- Function: steering pivot and wheel axle for one free-running rear wheel of a teaching robot.
- Datum: the point where the upright pivot axis meets the level wheel axis, at 90°.
- Up the pivot axis: two 4.1 mm bearing holes, between heights 12.5 and 46.1 mm; a 6 mm long collar directly below them; a steering arm from 51.6 to 59.1 mm, held by an M3 set screw that points along the wheel axis.
- Out along the wheel axis: hub with a 4.1 mm bore from 15 to 39 mm, a 6 mm collar inboard of it, and a 5 mm spacer and 6 mm collar outboard.
- Load at the wheel's middle, 27 mm out: 6 N at rest, 20 N in bumps. Steering torque up to 0.24 N·m.
- Indoor use, bare hands, 600 a year.

Pivot and axle could be two rods in a machined block, but a single bent rod has no joint to work loose. I take 4 mm stainless 304, which fits both sets of bores and needs no plating.

The bump load bends it most: 20 N × 27 mm = 540 N·mm, and over 6.3 mm³ that is 86 MPa. The steel yields at about 215 MPa.

The bend has a 6 mm centreline radius. The rod is therefore straight again 6 mm from the datum on both legs, just before the pivot's collar at 6.5 mm and the wheel's inner collar at about 9 mm. The upright leg is 59.1 mm long and ends level with the arm's top; the axle is 51 mm long and just passes its outer collar.

A flat, 0.5 mm deep and 7.5 mm long, takes the arm's set screw. It is ground after bending so that it faces along the axle, and this fixes the arm's angle to the wheel.

CAD program (CadQuery, mm):

```python
"""Stub axle. One rod: the kingpin along z, the wheel's axle along x."""

import cadquery as cq

ROD_D = 4
EDGE = 0.3
AXLE_Z = -44.5
SERVO_EAR_T = 2.5
HORN_TOP = 17.1
KINGPIN_TOP = HORN_TOP - SERVO_EAR_T
KINGPIN_FLAT = 0.5
STUB_BEND_R = 6
STUB_LENGTH = 51
ARM_HUB_L = 7.5
KINGPIN_LENGTH = KINGPIN_TOP - AXLE_Z

path = (
    cq.Workplane("XZ")
    .moveTo(0, KINGPIN_LENGTH)
    .lineTo(0, STUB_BEND_R)
    .tangentArcPoint((STUB_BEND_R, 0), relative=False)
    .lineTo(STUB_LENGTH, 0)
)
rod = (
    cq.Workplane("XY", origin=(0, 0, KINGPIN_LENGTH))
    .circle(ROD_D / 2)
    .sweep(path)
    .faces("%PLANE")
    .edges()
    .chamfer(EDGE)
)
flat = cq.Workplane("XY", origin=(ROD_D / 2, 0, KINGPIN_LENGTH - ARM_HUB_L)).box(
    2 * KINGPIN_FLAT, ROD_D, ARM_HUB_L, centered=(True, True, False)
)

result = rod.cut(flat)
```
